Between the gear on a vacuum robot's brush roller and the last pinion of its motor's train lies a gap that this part bridges. It turns on a fixed 2 mm steel pin between bosses 6.1 mm apart; heights count from the lower boss. The roller's gear, acetal, has 28 teeth of module 0.5, lies 16 mm away and spans 3.1 to 6.1 mm. The pinion, also acetal, has 12 teeth, lies 12 mm away on the opposite side and spans 2.7 to 5.9 mm. The teeth of both are 20 degree involutes of module 0.5, shifted out by 0.3 module. Below that pinion, from 0.2 to 2.7 mm, is a wheel of 9.3 mm radius on the same axis. The roller takes 0.048 N m, and 0.12 N m in a jam, at up to 1,350 rpm, in a closed, greased case. One goes into each of 60,000 robots a year.

The two distances call for 36 teeth of module 0.5. In a jam each mesh carries 0.12 N m / 7 mm = 17 N. The two forces point the same way, so the pin takes 34 N.

I mould the gear in PA6. Both mates are acetal, and unlike plastics wear each other less than a matched pair.

The teeth are 2.7 mm wide and must sit at the upper end of the pin, where both mates are. A gear only that long would tilt on its pin, so a hub runs down 3 mm more and makes the bearing 5.7 mm long. The 34 N then press on it with about 3 MPa on average.

The hub is only 4.4 mm across, because the wheel below the pinion comes within 2.7 mm of this axis. That leaves 0.5 mm between them. The end play is 0.4 mm, and the sprue stands on the flat face, away from the teeth.

The part in build123d (millimetres):

```python
"""Idler gear.

z = 0 is the lower face of the teeth, 3.2 above the lower boss with the end play shared equally; the hub runs down from there.
"""

import math
from functools import cache
from build123d import *

DRAFT = 0.6
LEAN = math.tan(math.radians(DRAFT))
FINE = 0.5
SHIFT = 0.3
BACKLASH = 0.12
PINION_T = 12
WHEEL_T = 36
SOCKET_T = 28
GEAR_H = 5.7
LEVEL = 3
PIN_BOSS = 4.4
GEAR_BORE = 2.2


def polar(r, angle):
    return r * math.cos(math.radians(angle)), r * math.sin(math.radians(angle))


def peg(x, y, d, z0, z1, lean=LEAN):
    """A round feature, d across at z0, that narrows toward z1."""
    base, high = Plane((x, y, z0), x_dir=(0.6, 0.8, 0), z_dir=(0, 0, z1 - z0)), abs(z1 - z0)
    return Solid.make_cone(d / 2, d / 2 - lean * high, high, base) if lean else Solid.make_cylinder(d / 2, high, base)


@cache
def teeth(count, module=FINE):
    """An involute outline, 20 degrees; pinions are shifted out and their wheels in."""
    shift = SHIFT if count == PINION_T or (count, module) == (SOCKET_T, FINE) else -SHIFT
    pitch, pressure = module * count / 2, math.radians(20)
    base, tip, root = pitch * math.cos(pressure), pitch + module * (0.9 + shift), pitch - module * (1.3 - shift)
    involute = lambda r: math.tan(a := math.acos(min(base / r, 1))) - a
    thick = module * (math.pi / 2 + 2 * shift * math.tan(pressure)) - BACKLASH / 2
    half = lambda r: math.degrees(thick / 2 / pitch + involute(pitch) - involute(r))
    edges, radii = [], (max(root, base), (max(root, base) + tip) / 2, tip)
    for k in range(count):
        a, b = 360 * k / count, 360 * (k + 1) / count
        rise, fall = [polar(r, a - half(r)) for r in radii], [polar(r, a + half(r)) for r in radii[::-1]]
        gap = [fall[2], *([polar(root, a + 0.4 * (b - a)), polar(root, a + 0.6 * (b - a))] if root < base - 0.02 else []), polar(radii[0], b - half(radii[0]))]
        edges += [Edge.make_three_point_arc(*rise), Edge.make_line(rise[2], fall[0]), Edge.make_three_point_arc(*fall), *map(Edge.make_line, gap, gap[1:])]
    return Face(Wire(edges))


def toothed(count, z0, z1, module=FINE):
    return Solid.extrude(Pos(0, 0, z0) * teeth(count, module), (0, 0, z1 - z0))


with BuildPart() as gear:
    add([toothed(WHEEL_T, 0, GEAR_H - LEVEL), peg(0, 0, PIN_BOSS, 0, -LEVEL)])  # the hub makes the bearing GEAR_H long
    Hole(GEAR_BORE / 2)

result = gear.part
```
